In a lifting robot, one motor must turn three ball screws in step. This is the central gear between them.

- Three gears of 50 teeth, module 2, 20°, stand 200 mm from its axis. A driving pinion of 25 teeth stands 175 mm from it. All are 14 mm wide.
- It turns on the outer ring of a thin-section bearing, 80 x 100 x 10 mm, whose inner ring is fixed. Its clearance is C3, which leaves it play after a press fit. The bearing's lower face is height zero.
- The other gears reach from -1 to +13. A fixed cover lies at +15.
- The bearing goes in from below and must not slip through.
- The pinion pushes with up to 1,600 N at the teeth. Speed is about 30 rpm, in short lifts, with grease.
- Low mass is welcome, since the robot carries it everywhere.
- 200 a year.

A centre distance of 200 mm with 50 teeth of module 2 leaves 150 teeth here, and the pinion's 175 mm agrees. The gear is 12 mm wide between neighbours of 14, so small errors in height don't shorten the contact. Tooth bending is about 1,600/(12 × 2 × 0.46) = 145 MPa. 42CrMo4 takes that without hardening, which could warp so thin a ring.

The disc is laser-cut with six 70 mm windows, which save 2.2 kg. They leave 30 mm spokes and 12.5 mm of rim under the teeth. The bearing seat and the tip circle are then milled in one set-up, so that they run true to each other, and the teeth are hobbed.

The seat is 99.96 mm across, for a press fit, and 10 deep. Above it a 2 mm lip with a 95 mm bore stops the bearing.

CAD program (CadQuery, mm):

```python
"""Sun gear."""

import math
import cadquery as cq

BEARING_GRIP = 0.04
LIFT_MODULE = 2
SUN_TEETH = 150
BACKLASH = 0.15
SUN_W = 12
SUN_BEARING = (80, 100, 10)
LEAD_IN = 0.5


def polar(r, angle):
    return cq.Vector(r * math.cos(math.radians(angle)), r * math.sin(math.radians(angle)), 0)


def gear_outline(module, teeth):
    """Involute teeth of 20 degrees, one of them on +x."""
    pressure, pitch = math.radians(20), module * teeth / 2
    base, root, tip = pitch * math.cos(pressure), pitch - 1.25 * module, pitch + module

    def half_tooth(r):
        roll = math.acos(base / r)
        return math.degrees((math.pi * module / 2 - BACKLASH) / (2 * pitch) + math.tan(pressure) - pressure - math.tan(roll) + roll)

    edges = []
    for k in range(teeth):
        middle = 360 * k / teeth
        rise, fall = ([polar(r, middle + way * half_tooth(r)) for r in (root, pitch, tip)] for way in (-1, 1))
        next_foot = polar(root, 360 * ((k + 1) % teeth) / teeth - half_tooth(root))
        edges += [
            cq.Edge.makeThreePointArc(*rise),
            cq.Edge.makeLine(rise[2], fall[2]),
            cq.Edge.makeThreePointArc(*fall[::-1]),
            cq.Edge.makeLine(fall[0], next_foot),
        ]
    return cq.Wire.assembleEdges(edges)


SUN_WINDOWS, SUN_LIP = (100, 70, 6), 95  # circle, diameter and number of the windows; bore of the lip
SUN_SEAT = SUN_BEARING[1] - BEARING_GRIP

sun = (
    cq.Workplane("XY")
    .newObject([gear_outline(LIFT_MODULE, SUN_TEETH)])
    .toPending()
    .extrude(SUN_W)
)

# bearing seat from below, with a lip left at the top
sun = sun.faces("<Z").workplane(origin=(0, 0, 0)).cboreHole(SUN_LIP, SUN_SEAT, SUN_BEARING[2])
seat_rim = cq.selectors.BoxSelector((-SUN_LIP, -SUN_LIP, -1), (SUN_LIP, SUN_LIP, 1), boundingbox=True)
sun = sun.faces("<Z").edges(seat_rim).chamfer(LEAD_IN)

sun = (
    sun.faces(">Z")
    .workplane(origin=(0, 0, 0))
    .polarArray(SUN_WINDOWS[0], 0, 360, SUN_WINDOWS[2])
    .hole(SUN_WINDOWS[1])
)

result = sun
```
